- Upper half of a small robot's ball-shaped head, 90 mm across. 12,000 a year, indoor use.
- Datum: the ball's centre; x to the ears, face toward -y, z up. The seam is at z = 0.
- Jaw (lower half): inner radius 43. Screws of 2.9 mm come up at x ±16, y 29, from seats that end at z = 8. No screw may show in the face. The mouth opening, 14 wide, has its upper edge 17.4 below the seam. A mouth piece glued into it closes it with a skin 1 mm thick, from radius 44 outward, and has a recess 6 wide behind that for a hook.
- Torso: about 20 mm below the mouths of the jaw's screw wells, in which the screws lie about 35 deep.
- Eye rings: 27.3 across, axes 29.5° either side of the face, 2 above the seam. Each has a flange 30 across and 1.5 thick, whose back is 35 from the centre along the axis, and a 1 mm board behind it. They are laid in before closing.
- Ear cups: centred on x, 56.4 across, with a 60 mm lap behind the shell.
- Camera window: 9 across, 28.5 up in the face.
- Top window: oval, 36 x 20.
- Equipment shelf: hangs at z = 22 from two 2.2 mm screws at x ±17, y -12.
- It must open for repair.

The face may show no screw, so the crown is held by two screws behind and a snap hook in front. The hook hangs from the forehead between the eyes and drops into the mouth opening, with 0.25 mm of room above its barb.

Its last 15 mm are about 2 mm thick. The barb's corners have to bend back by about 0.77 mm, so the strain is 1.5 x 2 x 0.77 / 15² = 1.0%. ABS springs back from that. To open the head, it is first taken off the torso, which leaves no room for a screwdriver under the jaw. The crown is lifted behind once its screws are out: a tilt of 3° about the front of the seam draws the barb back by 17.7 x sin 3° = 0.9 mm.

At 12,000 a year the part is injection moulded, with a 2 mm wall. It leaves the mould upward, apart from the camera hole and the barb, which need a slide each. The eye openings run out through the seam, so the rings can be laid in first. Inside, ribs back the ear cups and hold the eyes. Three short tongues on the rim enter the jaw and keep the seam flush. Four bosses take the screws from the jaw and the shelf.

CAD program (CadQuery, mm):

```python
"""Crown."""

import math
import cadquery as cq

WALL, DRAFT, CORE_DRAFT = 2, 1, 0.6
RIB = 1.2
PLAY = 0.1
LIP, LIP_FROM = 1.6, 1.02  # a tongue on one shell's rim, in a rebate of the other: its height, and how far its outer face lies under the outside; the crown's tongues are thicker, inward to WALL + 0.5
TAPPING = {2.2: dict(head=4.6, clear=2.4, pilot=1.7, boss=4.6), 2.9: dict(head=6, clear=3.2, pilot=2.3, boss=5.8)}
HEAD_R = 45
EAR_OPEN = 28.4
EAR_LAP = 30.3
EYE_TURN = 29.5
EYE_UP = 2
EYE_D = 27.4
EYE_BACK = 35
CAMERA_UP = 28.5
CAMERA_HOLE = 9.4
MOUTH_DOWN, MOUTH, CROWN_WINDOW = 20, (6.8, 2.4), (18, 10)
HEAD_LIPS = (((-6.5, -42), (6.5, -42), 10), ((5, 40), (26, 40), 20), ((-26, 40), (-5, 40), 20))  # the stretches of the seam that have a tongue: from, to and width
HOOK_W, HOOK_T, HOOK_BARB, HOOK_NOSE = 5.4, 1.8, 0.7, 1.25  # the crown's face snaps into the top of the mouth's opening
HOOK_ROOM = 0.25  # between the barb and the edge of that opening, with the crown seated
HEAD_SCREWS, HEAD_JOINT = ((-16, 29), (16, 29)), 8
SHELF_SCREWS = ((-17, -12), (17, -12))
SHELF_TOP = 22
EYE_BOARD_T = 1


def post(at, root, tip, d, draft=CORE_DRAFT):
    """A round post or core pin, d across at its tip."""
    height = abs(tip - root)
    foot = cq.Plane((at[0], at[1], root), (0.8, 0.6, 0), (0, 0, tip - root))
    cone = cq.Solid.makeCone(d / 2 + height * math.tan(math.radians(draft)), d / 2, height)
    return cq.Workplane(obj=cone.moved(cq.Location(foot)))


def rib(a, b, root, tip, t=RIB, draft=CORE_DRAFT):
    """A drafted wall from a to b, t thick at its tip."""
    length = math.dist(a, b)
    more = 2 * abs(tip - root) * math.tan(math.radians(draft))
    plane = cq.Plane(((a[0] + b[0]) / 2, (a[1] + b[1]) / 2, tip), (b[0] - a[0], b[1] - a[1], 0), (0, 0, 1))
    return (
        cq.Workplane(plane)
        .rect(length, t)
        .workplane(offset=root - tip)
        .rect(length + more, t + more)
        .loft(ruled=True)
    )


def ball(r):
    """The head's ball, with its poles in the ear openings and its seam behind."""
    return cq.Workplane(cq.Plane((0, 0, 0), (0, 0.8, -0.6), (1, 0, 0))).sphere(r)


def boss(at, root, joint, deep, d=2.2):
    """A screw boss from its root to the joint, and its pilot hole."""
    taper = deep * math.tan(math.radians(CORE_DRAFT))
    return post(at, root, joint, TAPPING[d]["boss"]), post(at, joint - 1, joint + deep, TAPPING[d]["pilot"] - 1.4 * taper)


def lip(inner, root):
    """The tongue under the shell's rim; root: how far it runs up into the wall."""
    slope = math.tan(math.radians(CORE_DRAFT))
    outside, inside = HEAD_R - LIP_FROM, HEAD_R - inner
    return (
        cq.Workplane("XZ")
        .polyline([
            (outside, root),
            (outside - (root + LIP) * slope, -LIP),
            (inside + (root + 0.8 + LIP) * slope, -LIP),
            (inside + 0.8 * slope, root),
        ])
        .close()
        .revolve(360, (0, 0, 0), (0, 1, 0))
    )


def head_openings():
    """Ears and eyes lie across the seam between crown and jaw."""
    r, low_r, drop = EYE_D / 2 + PLAY, EYE_D / 2 + PLAY + 0.1, 6
    ny = (low_r - r) / drop
    nx = math.sqrt(1 - ny**2)
    eye = (
        cq.Workplane("XZ", origin=(0, -36, EYE_UP))
        .moveTo(r * nx, r * ny)
        .threePointArc((0, r), (-r * nx, r * ny))
        .lineTo(-low_r * nx, low_r * ny - drop)
        .threePointArc((0, -drop - low_r), (low_r * nx, low_r * ny - drop))
        .close()
        .extrude(14)
    )
    land = math.sqrt((HEAD_R - 0.95) ** 2 - EAR_OPEN**2)
    ear = (
        cq.Workplane("XZ")
        .polyline([
            (EAR_LAP, 0),
            (EAR_LAP, -EAR_OPEN),
            (land, -EAR_OPEN),
            (1.1 * land, -1.1 * EAR_OPEN),
            (50, -1.1 * EAR_OPEN),
            (50, 0),
        ])
        .close()
        .revolve(360, (0, 0, 0), (1, 0, 0))
    )
    eyes = [eye.rotate((0, 0, 0), (0, 0, 1), s * EYE_TURN) for s in (1, -1)]
    return [*eyes, ear, ear.rotate((0, 0, 0), (0, 0, 1), 180)]


def head_ribs():
    """Ribs that back the ear cups and hold each eye's flange and board."""
    ribs = [rib((s * (EAR_LAP - 6), y), (s * (EAR_LAP - 0.3), y), HEAD_R, 25.5) for s in (1, -1) for y in (6, -6)]
    for s in (1, -1):
        for near, far in ((EYE_BACK - 5, EYE_BACK - EYE_BOARD_T - 0.35), (EYE_BACK + 1.85, EYE_BACK + 5)):
            wall = rib((0, -near), (0, -far), 32, EYE_UP + EYE_D / 2 + 2 * PLAY)
            ribs.append(wall.rotate((0, 0, 0), (0, 0, 1), s * EYE_TURN))
    return ribs


HOOK_CATCH = MOUTH[1] + 0.15 - MOUTH_DOWN - HOOK_ROOM  # the height of the barb's top, under the mouth's upper edge inside the jaw
HOOK_FACE = 2 * PLAY - math.sqrt((HEAD_R - WALL) ** 2 - HOOK_CATCH**2)


def face_hook():
    """A leaf that hangs from the forehead between the eyes. The jaw's curve bends it back until its barb drops into the mouth's opening; the barb's top is arched like that opening."""
    tip, back, land, low = HOOK_FACE - 2 * PLAY - HOOK_BARB, HOOK_FACE + HOOK_T, HOOK_CATCH - 0.4, HOOK_CATCH - HOOK_NOSE
    stem = [(back + 0.5, 25), (tip - 0.3, 25), (tip, -LIP - 1), (HOOK_FACE - 0.2, -LIP - 1), (HOOK_FACE, land), (HOOK_FACE + 0.3, low), (back, low)]
    nose = [(HOOK_FACE + 0.3, HOOK_CATCH + 0.4), (tip - 0.05, HOOK_CATCH + 0.4), (tip + 0.05, land), (HOOK_FACE + 0.3, low)]
    leaf, barb = (cq.Workplane("YZ", origin=(-HOOK_W, 0, 0)).polyline(side).close().extrude(2 * HOOK_W) for side in (stem, nose))
    arch = (
        cq.Workplane("XZ", origin=(0, -30, -MOUTH_DOWN - HOOK_ROOM))
        .ellipse(MOUTH[0] + 0.15, MOUTH[1] + 0.15)
        .extrude(HEAD_R - 30)
    )
    return leaf.union(barb.intersect(arch)).intersect(rib((0, tip - 2), (0, back + 2), 26, low - 1, HOOK_W))


def camera_hole():
    return post((0, CAMERA_UP), 50, 24, CAMERA_HOLE).rotate((0, 0, 0), (1, 0, 0), 90)


def crown_window():
    lean = 15 * math.tan(math.radians(DRAFT))
    a, b = CROWN_WINDOW[0] + 0.3, CROWN_WINDOW[1] + 0.3
    return (
        cq.Workplane("XY", origin=(0, 0, 50))
        .ellipse(a, b)
        .workplane(offset=-15)
        .ellipse(a - lean, b - lean)
        .loft(ruled=True)
    )


screws = [boss(at, HEAD_R, HEAD_JOINT, 18, 2.9) for at in HEAD_SCREWS] + [boss(at, HEAD_R, SHELF_TOP, 14) for at in SHELF_SCREWS]

upper_half = cq.Workplane("XY").box(100, 100, 50, centered=(True, True, False))
crown = ball(HEAD_R).intersect(upper_half).cut(ball(HEAD_R - WALL))

for piece in [*head_ribs(), *[tube for tube, _ in screws], face_hook()]:
    crown = crown.union(piece.intersect(ball(HEAD_R - WALL / 2)))

tongue = lip(WALL + 0.5, 8)
for a, b, wide in HEAD_LIPS:
    crown = crown.union(rib(a, b, 9, -2 * LIP, wide, 3).intersect(tongue))

for opening in [*head_openings(), camera_hole(), crown_window(), *[core for _, core in screws]]:
    crown = crown.cut(opening)

result = crown
```
